A lift cylinder's rod, Ø16 with an M8 thread 13 mm deep in its end, has to be held under a fixed plate, with a 5 mm spacer between rod and plate. The plate is 10 mm thick and has a Ø9 hole with a seat Ø21 x 4 deep in its top face; that face later lies flat against a furnace's base, so the bolt is tightened from above beforehand and may not stand proud. The cylinder pulls the rod down with up to 633 N at 0.6 MPa, the clean room around it allows no zinc or paint, and 120 bolts are needed a year.

Only 4 mm of height is free for the head. An ordinary M8 cap head is 8 high and would hold the plate 4 mm off the furnace, so I turn a special bolt from 304, which needs only passivating.

The head is Ø20 x 3.8 +0/-0.1. A head 4 high would lie level with the plate, which leaves nothing for tolerances: with ±0.1 on both head and seat it could stand 0.2 proud. At 3.8 it stays at least 0.1 below the face, even in a seat only 3.9 deep. The bolt is tightened to 5 N m, which stretches it with about 5 / (0.2 x 0.008) = 3125 N, so the cylinder can't pull the joint open. With the cylinder's pull on top it carries at most 3125 + 633 = 3758 N. The head bears on 250 mm² round the Ø9 hole: 3758 / 250 = 15 MPa. The shank is 22 long: 6 in the plate, 5 in the spacer and 11 in the rod, which leaves 2 before the thread's bottom.

A 5 mm hexagon is broached 3.5 deep. The Ø5.1 hole drilled for it runs 1 mm deeper, to take the broach's chips, and so reaches 4.5 - 3.8 = 0.7 into the shank, and up to 4.5 - 3.7 = 0.8 with the head at its lowest. The ring left there, Ø8 outside and Ø5.1 inside, is the weakest section: 3758 N / 29.8 mm² = 126 MPa. Even if the whole 5 N m twisted it as well, with 60 MPa, that would make √(126² + 3 x 60²) = 163 MPa, below the 205 MPa at which annealed 304 yields. The usual 16 N m for an M8 screw would stretch the bolt with 10 kN, or 336 MPa in the ring, so it must not be used here.

CAD program (OpenSCAD, mm):

```openscad
// Rod bolt.

$fn = 96;

ROD_BOLT_HEAD = 20;
ROD_BOLT_HEAD_H = 3.8;  // +0/-0.1, to stay below the face in a seat 4 deep
ROD_BOLT_L = 22;
ROD_BOLT_KEY = 5;
ROD_BOLT_SOCKET = 3.5;
SHANK_R = 4;
HEAD_CHAMFER = 0.4;
TIP_CHAMFER = 0.8;
eps = 0.01;

// A hole down from the current place.
module drill(d, depth) {
    translate([0, 0, -depth])
        cylinder(d = d, h = depth + eps);
}

module hexagon(flats, z0, z1) {
    translate([0, 0, z0])
        cylinder(r = flats / 2 / cos(30), h = z1 - z0, $fn = 6);
}

module blank() {
    rotate_extrude()
        polygon([
            [0, -ROD_BOLT_L],
            [SHANK_R - TIP_CHAMFER, -ROD_BOLT_L],
            [SHANK_R, -ROD_BOLT_L + TIP_CHAMFER],
            [SHANK_R, 0],
            [ROD_BOLT_HEAD / 2, 0],
            [ROD_BOLT_HEAD / 2, ROD_BOLT_HEAD_H - HEAD_CHAMFER],
            [ROD_BOLT_HEAD / 2 - HEAD_CHAMFER, ROD_BOLT_HEAD_H],
            [0, ROD_BOLT_HEAD_H]
        ]);
}

difference() {
    blank();
    hexagon(ROD_BOLT_KEY, ROD_BOLT_HEAD_H - ROD_BOLT_SOCKET, ROD_BOLT_HEAD_H + eps);
    translate([0, 0, ROD_BOLT_HEAD_H])  // room for the broach's chips
        drill(ROD_BOLT_KEY + 0.1, ROD_BOLT_SOCKET + 1);
}
```
